Five side ports on an electron microscope's column carry aperture changers, a valve, a detector and a blank, each on a short vacuum tube, so 300 tubes are needed a year. Measured outward from the beam, the column offers an M20 × 1 hole 13 mm deep below a 31 mm spot face at 70 mm, with an O-ring groove 23.5 to 27.5 mm across in it, and a magnetic shield with a 33 mm hole reaches to 84 mm; the attachments have plain flat faces that must seal at 98 mm, and four M3 screws on a 42 mm circle pull them to a loose ring of 30.1 mm bore, which slips on from the inner end, turns to any angle and bears 4 mm behind that face. Rods of 12 mm, or a 10 mm light guide with a 1.5 mm lead beside it, pass through, and the valve's actuator pulls outward with up to 200 N.

A thread ends at any angle, yet the attachments must sit level. The tube therefore has no screw holes of its own, only a collar 38 mm across and 4 mm thick that the loose ring pulls on. The collar stays 0.5 mm inside the M3 screws.

It is turned from 304 stainless. The neck is 30 mm across, so the ring slides on over the thread, the neck passes the shield's hole, and its shoulder covers the groove in the spot face. A relief behind the 8 mm of thread lets that shoulder seat. There the tube's own wall is thinnest, 18.4 mm outside and 14 mm inside, and 200 N gives 200 / 112 = 1.8 MPa. The 14 mm bore leaves 0.5 mm beside the light guide's lead.

As the attachments are plain, the outer face has the groove: 2.3 mm deep for 3 mm cord, a squeeze of 23%. It leaves 1.7 mm of the collar behind it, the weakest section: 200 N at the collar's rim, 4 mm out from the neck, bends it with 200 × 4 / (π × 30 × 1.7² / 6) = 18 MPa, and 304 yields at about 200 MPa. Two 3 mm holes in the face, inside the groove's circle, take a pin spanner.

CAD program (build123d, mm):

```python
"""Port stub: z = 0 is its outer face, 98 from the beam, and z points outward."""

from math import dist, radians, tan
from typing import NamedTuple
from build123d import *

HOME = Location()
ADD, CUT = Mode.ADD, Mode.SUBTRACT
DOVETAIL_FLOOR, DOVETAIL_ANGLE, DROP_IN = 6, 60, 6.5
FINE = 1


class Cord(NamedTuple):
    """The cord of an FKM face seal and its groove: squeezed 23 to 24% to a metal stop."""
    d: float
    width: float
    depth: float


CORD = Cord(3, 3.9, 2.3)


def circle_of(seat, d, count, z=0, start=45):
    return [seat * Rot(0, 0, start + 360 * k / count) * Pos(d / 2, 0, z) for k in range(count)]


STUB_SEAT = 70
STUB_FACE = 98
STUB_THREAD = 20
PORT_SEAL = 31
STUB_NECK = 30
STUB_COLLAR = (38, 4)
STANDING = (Align.CENTER, Align.CENTER, Align.MIN)


def outline(points):
    """A closed sketch through (u, v) or (u, v, corner radius)."""
    corners = [p[:2] for p in points]
    area = sum(a[0] * b[1] - a[1] * b[0] for a, b in zip(corners, corners[1:] + corners[:1]))
    with BuildSketch() as sketch:
        Polygon(*(corners if area > 0 else corners[::-1]), align=None)
        for radius in sorted({p[2] for p in points if len(p) > 2 and p[2]}):
            fillet([v for v in sketch.vertices() if any(p[2:] == (radius,) and dist(p[:2], (v.X, v.Y)) < 1e-4 for p in points)], radius)
    return sketch.sketch


def boss(d, span, *places, mode=ADD):
    """A cylinder at each place, over span along its z."""
    with Locations(*[place * Pos(0, 0, min(span)) for place in places or [HOME]]):
        Cylinder(d / 2, abs(span[1] - span[0]), align=STANDING, mode=mode)


def bore(d, span, *places):
    boss(d, span, *places, mode=CUT)


def revolved(points, mode=ADD, seat=HOME):
    """A closed profile of (radius, z) or (radius, z, corner radius), turned about z."""
    revolve(seat * Plane.XZ.location * outline(points), Axis.Z.located(seat), mode=mode)


def turned(start, *steps, lead=(0, 0), mode=ADD, seat=HOME):
    """A stepped round from z = start: each step is (diameter, to z), or (diameter, end diameter, to z) for a cone; lead chamfers its two ends."""
    points, z = [(0, start)], start
    for step in steps:
        points += [p for p in ((step[0] / 2, z), (step[-2] / 2, step[-1])) if p != points[-1]]
        z = step[-1]
    flare = 1 if mode == CUT else -1
    if lead[0]:
        points[1:2] = [(points[1][0] + flare * lead[0], start), (points[1][0], start + lead[0])]
    if lead[1]:
        points[-1:] = [(points[-1][0], z - lead[1]), (points[-1][0] + flare * lead[1], z)]
    revolved(points + [(0, z)], mode, seat)


def relief(d, pitch=FINE):
    """The diameter of the groove in which an outside thread runs out."""
    return round(d - 1.6 * pitch, 1)


def groove_section(cord, dovetail):
    mouth, floor = (DOVETAIL_FLOOR - 2 * cord.depth / tan(radians(DOVETAIL_ANGLE)), DOVETAIL_FLOOR) if dovetail else (cord.width, cord.width)
    return [(-mouth / 2, 0), (mouth / 2, 0), (floor / 2, -cord.depth), (-floor / 2, -cord.depth)]


def seal_groove(d, seat, cord=CORD, dovetail=False):
    """A face groove of mean diameter d under the seat."""
    revolved([(d / 2 + x, z) for x, z in groove_section(cord, dovetail)], CUT, seat)
    if dovetail:
        bore(DROP_IN, (-cord.depth, 0), seat * Pos(0, d / 2))


with BuildPart() as part:
    seat, (collar, thick) = STUB_SEAT - STUB_FACE, STUB_COLLAR
    turned(seat - 10, (STUB_THREAD, seat - 2), (relief(STUB_THREAD), seat), (STUB_NECK, -thick), (collar, 0), lead=(0.7, 0))
    bore(14, (seat - 10, 0))
    seal_groove(PORT_SEAL, HOME)
    bore(3, (-3, 0), *circle_of(HOME, 20.5, 2))  # for a pin spanner

result = part.part
```
